A power supply of about 20 kg stands on a shelf covered with 2 mm rubber mat. We need a layer between the supply's feet and the mat, so that the feet don't press into it when they are screwed down.

The four feet are rubber cones, 17 mm across at the bottom. From the part's centre they stand at x = −137 and +147 mm, y = −82 and +82 mm. An M6 screw comes up through shelf, mat and this part into each foot, and 20 mm long screws leave room for no more than 5 mm here. The shelf is 250 mm deep.

The machine is driven about in vans and works in dusty shops. 200 a year.

What matters is a firm, flat surface under four small feet. Phenolic laminate is stiff, doesn't rust and glues well to rubber. At 4 mm it stays inside the 5 mm that the screws allow.

One plate under all four feet spreads the screws' pull better than four separate discs, and it goes down in one piece. I make it 370 × 200 mm. The outermost hole centres are then 18 mm from the long edges and 38 mm from the nearer short edge, so every foot is fully supported.

The holes are 6.6 mm, which gives the M6 screws some freedom to find the feet. Outline and holes are routed from sheet in one set-up.

The model, in FreeCAD:

```python
"""Supply pad."""

import FreeCAD as App
import Part
from FreeCAD import Vector

CLEARANCE = {3: 3.4, 4: 4.5, 5: 5.5, 6: 6.6, 8: 9}  # ISO 273 medium


def grid(us, vs):
    return [(u, v) for u in us for v in vs]


def about(middle, half):
    return middle - half, middle + half


# The pad's own origin is the middle of the underside.
x0, x1, y0, y1, thick = -400, -30, 515, 715, 4
origin = Vector((x0 + x1) / 2, (y0 + y1) / 2, 0)
SUPPLY_AT = (-398, 615)
SUPPLY_FEET = grid((46, 330), about(0, 82))
FOOT_SCREWS = [(SUPPLY_AT[0] + x, SUPPLY_AT[1] + y) for x, y in SUPPLY_FEET]  # up through the shelf into the supply's feet

block = Part.makeBox(x1 - x0, y1 - y0, thick, Vector(x0, y0, 0) - origin)
holes = [Part.makeCylinder(CLEARANCE[6] / 2, thick + 2, Vector(x, y, -1) - origin) for x, y in FOOT_SCREWS]

result = block.cut(holes)
Part.show(result)
```
